Purpose: hold down the cable elbow on a bushing. The elbow's wire bail, up to 3.5 mm thick, hooks into two opposite eyes and pulls each with 250 N, away from the flange.

With z from the flange's gasket face, the flange's outer face is at z 24 and the part is anchored in the resin below it. Eyes are wanted on an 87 mm circle at z 33, every 60 degrees from 35 degrees. A 48.5 mm collar stands inside them.

All eyes must be earthed through three radial inserts at 0, 120 and 240 degrees, axis z 12. Each has a shoulder at radius 33.6, facing inward, and beyond it a stem 5.08 mm in diameter and 2 mm long. An earthed sleeve, 40 mm across, lies further in. A 250 A phase runs through the middle, and the eyes stand outdoors. Annual need: 20,000.

Six eyes and three earth connections can come from one strip part, so no eye needs its own anchor or wire. It is stamped from 1 mm 304 stainless, which resists weather and isn't magnetic; magnetic steel round the phase would heat.

The flat ring is 73 to 81 mm across and lies at z 18 to 19, under 5 mm of resin. Six tabs, 10 mm wide, bend up from its outside to z 37.5. Three lugs bend down from its inside to the inserts. Bends have a 1.5 mm inner radius.

Each tab has a 4 mm hole for the wire. Beside the hole 6 mm² remain: 250/6 = 42 MPa. Above it 2.5 mm remain, which gives 50 MPa in shear. The lugs' 5.0 mm holes are 0.08 mm tight on the stems, so the press fit makes the earth contact. The tabs' upper corners are rounded to 3 mm.

The model, in CadQuery:

```python
"""Bail tab ring.

Here z = 0 is the flat ring's underside, which lies 18 mm above the flange's gasket face.
"""

import math

import cadquery as cq

FLANGE_D = 111
FLANGE_T = 24
PAD_H = 0.1
EDGE_R = 0.5
EARTH_COUNT, EARTH_Z = 3, FLANGE_T / 2
INSERT_L = 22
PAD_TOP = FLANGE_D / 2 + PAD_H
LUG_HOLE_D = 5
TAB_COUNT, TAB_START = 6, 35
TAB_CIRCLE_D, TAB_W, TAB_T, TAB_H, TAB_R = 87, 10, 1, 13.5, 3
TAB_HOLE_D, TAB_HOLE_DOWN = 4, 4.5
RING_D, RING_W, RING_Z, TAB_BEND_R = 77, 4, 18, 1.5
TAB_FOOT = (TAB_CIRCLE_D - RING_D) / 2
TAB_L = FLANGE_T + TAB_H - RING_Z
LUG_CIRCLE_D = 2 * (PAD_TOP - INSERT_L - TAB_T)
LUG_L = RING_Z + TAB_T - EARTH_Z + TAB_W / 2


def bent_ear(length, hole_d, hole_down):
    """A tab or lug: a pierced strip, bent up from a foot that points to -x."""
    bend = TAB_BEND_R + TAB_T
    return (
        cq.Workplane("XZ")
        .moveTo(-TAB_FOOT, 0)
        .lineTo(-bend, 0)
        .tangentArcPoint((0, bend), relative=False)
        .lineTo(0, length)
        .lineTo(-TAB_T, length)
        .lineTo(-TAB_T, bend)
        .tangentArcPoint((-bend, TAB_T), relative=False)
        .lineTo(-TAB_FOOT, TAB_T)
        .close()
        .extrude(TAB_W / 2, both=True)
        .faces(">Z")
        .edges("|X")
        .fillet(TAB_R)
        .faces(">X")
        .workplane(origin=(0, 0, length - hole_down))
        .hole(hole_d)
    )


tab, lug = bent_ear(TAB_L, TAB_HOLE_D, TAB_HOLE_DOWN), bent_ear(LUG_L, LUG_HOLE_D, TAB_W / 2)
lug = lug.rotate((0, 0, 0), (0, 1, 0), 180).translate((0, 0, TAB_T))

tabs = (
    cq.Workplane("XY")
    .polarArray(TAB_CIRCLE_D / 2, TAB_START, 360, TAB_COUNT)
    .eachpoint(lambda loc: tab.val().moved(loc))
)
lugs = (
    cq.Workplane("XY")
    .polarArray(LUG_CIRCLE_D / 2, 0, 360, EARTH_COUNT)
    .eachpoint(lambda loc: lug.val().moved(loc))
)


def on_ring_wall(edge):
    """True for an upright edge where an ear meets the rim of the ring."""
    c = edge.Center()
    return abs(math.hypot(c.x, c.y) - RING_D / 2) < RING_W / 2 + 0.01


ring = (
    cq.Workplane("XY")
    .circle((RING_D + RING_W) / 2)
    .circle((RING_D - RING_W) / 2)
    .extrude(TAB_T)
    .union(tabs)
    .union(lugs)
    .edges("|Z")
    .filter(on_ring_wall)
    .fillet(EDGE_R)
)

result = ring
```
